This link carries the pull of a motor crank to the fingers of a prosthetic hand, and on the way pushes a rod that closes the thumb. Twenty are needed a year.

In the link's own frame, with the crank pin at (0, 0):
- Crank pin: 5 mm, in a bush 6 mm outside. The link may fill z = 12.5 to 17.5 here.
- Finger pin: at (42.5, 0), 6 mm, in a bush 7 mm outside. It crosses all the fingers; the nearest one begins at z = 21.
- Thumb rod: its joint, 5 mm wide, sits at (33, 5), z = 23.2, on a 3 mm pin held by the link, and loads it with about 410 N.
- Pull at the crank: up to 900 N.
- A gearbox, 22 mm in diameter and parallel to the pins, reaches the link's height. Seen from the link, its centre moves from (12.6, -11.7) with the hand open to (24.6, -11.1) with it shut.
- The foot of the thumb's post, up to z = 23, stands on the link's other side. At half travel it comes to y = 10.1, near x = 24.

A straight bar between the pins would hit the gearbox, whose surface comes up to y = -0.1. So the link bows round it: its inner edge lies at y = 0.9 and follows an arc of 11.6 mm radius at each end of the travel. About 1 mm stays clear at the closest point.

The bow puts the pull off centre. The bar is 5 mm thick. It works hardest near the crank, at x = 10.5, where it is 6.7 mm wide with its middle 4.1 mm from the line of pull: 900 N x 4.1 mm gives 99 MPa of bending, plus 27 MPa of tension. The rod pushes 8.2 mm above the bar's middle and bends it the other way too: at most 410 N x 8.2 mm, or 120 MPa. 7075 yields near 500 MPa, so it carries the sum of 246 MPa about twice over, and it keeps the moving part light. I mill the link and ream its three eyes in one set-up, then anodise it with the eyes plugged, since the film would close them by about 0.01 mm.

At the finger end it thickens to z = 20.7. That gives the long bush full support and holds the thumb's pin over 8.2 mm, since the rod pushes above the link and tries to tilt it. The fit there is 0.02 mm tight.

The part in CadQuery (millimetres):

```python
"""Finger link."""

import math
import cadquery as cq

PRESS = 0.02  # interference of pressed pins


def polar(r, angle, about=(0, 0)):
    return about[0] + r * math.cos(math.radians(angle)), about[1] + r * math.sin(math.radians(angle))


def heading(a, b):
    return math.degrees(math.atan2(b[1] - a[1], b[0] - a[0]))


LINK_LENGTH = 42.5
ROD_STUD = (33, 5)
LUG_R = 4.9
BUSH_D = 6
GEARBOX_D = 22
LINK_Z = (12.5, 17.5)
LINK_BOSS_Z = 20.7
EYE_R = 4.7
ROD_PIN_D = 3
LINK_BOSS = [(LINK_LENGTH, 0, LUG_R), (*ROD_STUD, 4)]
TIE_BUSH = (6, 7, 11, 7.5)  # bore, outside, flange, length under it
LINK_BOW = (12.6, 25, 0.9, 9)  # where it passes the gearbox: from, to, inner and outer edge


def belt(z, *wheels):
    """The outline of a belt laid anticlockwise round (x, y, radius) wheels; one of negative radius presses it in."""
    runs = []
    for a, b in zip(wheels, wheels[1:] + wheels[:1]):
        angle = heading(a, b) - math.degrees(math.acos((a[2] - b[2]) / math.dist(a[:2], b[:2])))
        runs.append((polar(a[2], angle, a), polar(b[2], angle, b), angle))
    outline = cq.Workplane("XY", origin=(0, 0, z)).moveTo(*runs[-1][1])
    for k, wheel in enumerate(wheels):
        wrap = (runs[k][2] - runs[k - 1][2]) % math.copysign(360, wheel[2])
        outline = outline.threePointArc(polar(wheel[2], runs[k][2] - wrap / 2, wheel), runs[k][0]).lineTo(*runs[k][1])
    return outline.close()


def link_outline():
    start, end, inner, outer = LINK_BOW
    r = GEARBOX_D / 2 + 0.6
    return belt(
        LINK_Z[0],
        (0, 0, EYE_R),
        (start, inner - r, -r),
        (end, inner - r, -r),
        *LINK_BOSS,
        (LINK_LENGTH / 2, outer - 40, 40),
    )


boss = belt(LINK_Z[1], *LINK_BOSS).extrude(LINK_BOSS_Z - LINK_Z[1])

link = (
    link_outline()
    .extrude(LINK_Z[1] - LINK_Z[0])
    .union(boss)
    .copyWorkplane(cq.Workplane("XY", origin=(0, 0, LINK_Z[1])))
    .pushPoints([(0, 0)])
    .cskHole(BUSH_D, BUSH_D + 0.6, 90)
    .copyWorkplane(cq.Workplane("XY", origin=(0, 0, LINK_BOSS_Z)))
    .pushPoints([(LINK_LENGTH, 0)])
    .cskHole(TIE_BUSH[1], TIE_BUSH[1] + 0.6, 90)
    .copyWorkplane(cq.Workplane("XY", origin=(0, 0, LINK_BOSS_Z)))
    .pushPoints([ROD_STUD])
    .hole(ROD_PIN_D - PRESS)
)

result = link
```
